In our air-operated diaphragm pump, a stainless pin 4.96 mm across slides between the air valve's cavity and an air chamber. Design the bush that guides it: two per pump, 10,000 a year.

Depths are from the aluminium block's end face. The pocket is 10 mm across and 16 deep. Below it, a room 8.4 mm across and 2.8 deep holds the pin's 5 × 2 O-ring, and the bush closes that room. The block's own 5.5 mm bore continues to the valve cavity, 27 mm deep; the pin must not rub there. A gasket and cover with a 7 mm hole close the face, so nothing may stand proud.

The pin moves up to 15 mm each way, 194 times a minute. Air at 7 bar pushes the O-ring against the bush with π/4 × (8.4² − 5²) × 0.7 = 25 N. The air is damp and unoiled; grease goes in once, at assembly. The fitter has an arbor press.

The pin needs a guide that tolerates damp, unoiled air. Acetal slides well on stainless steel and takes up little water, so the bore keeps its size. Turning from bar lets the bore and outside be cut in one grip, which keeps them concentric.

The outside is 10.08 mm, a 0.08 mm press fit in the pocket. Pressing closes the bore by about 0.1 mm, so it is turned to 5.2 and ends near 5.1, leaving 0.14 mm of play across the pin. Over 15 mm of straight bore, the pin can then stray 0.07 + 11 × 0.14 / 15 = 0.17 mm at the far end of the block's bore, where it has 0.27 mm.

The end that goes in first tapers to 9.28 mm over 1 mm to start the press. That is still wider than the 8.4 mm O-ring room, so it lands on the shoulder. Its bore edge stays square, because a chamfer would give the O-ring a gap to squeeze into. The countersink is at the outer end. At 16 mm long, the bush finishes flush under the gasket.

The model, in FreeCAD:

```python
"""Pin bush."""

import FreeCAD as App
import Part
from FreeCAD import Vector

PIN_D = 5
PIN_BUSH_D = 10
PIN_BUSH_L = 16
BUSH_TIGHT = 0.08
BUSH_LEAD = (1, 0.4)
PIN_BUSH_BORE = PIN_D + 0.2


def turned(*corners):
    """A round body about the x axis, from corners (along, radius)."""
    points = [Vector(x, y, 0) for x, y in corners]
    face = Part.Face(Part.makePolygon(points + points[:1]))
    return face.revolve(Vector(0, 0, 0), Vector(1, 0, 0), 360)


outside = PIN_BUSH_D
bore = PIN_BUSH_BORE
length = PIN_BUSH_L
mouth = BUSH_LEAD

r, (lead, step) = (outside + BUSH_TIGHT) / 2, BUSH_LEAD

result = turned((0, bore / 2 + mouth[1]), (0, r), (length - lead, r), (length, r - step), (length, bore / 2), (mouth[0], bore / 2))
Part.show(result)
```
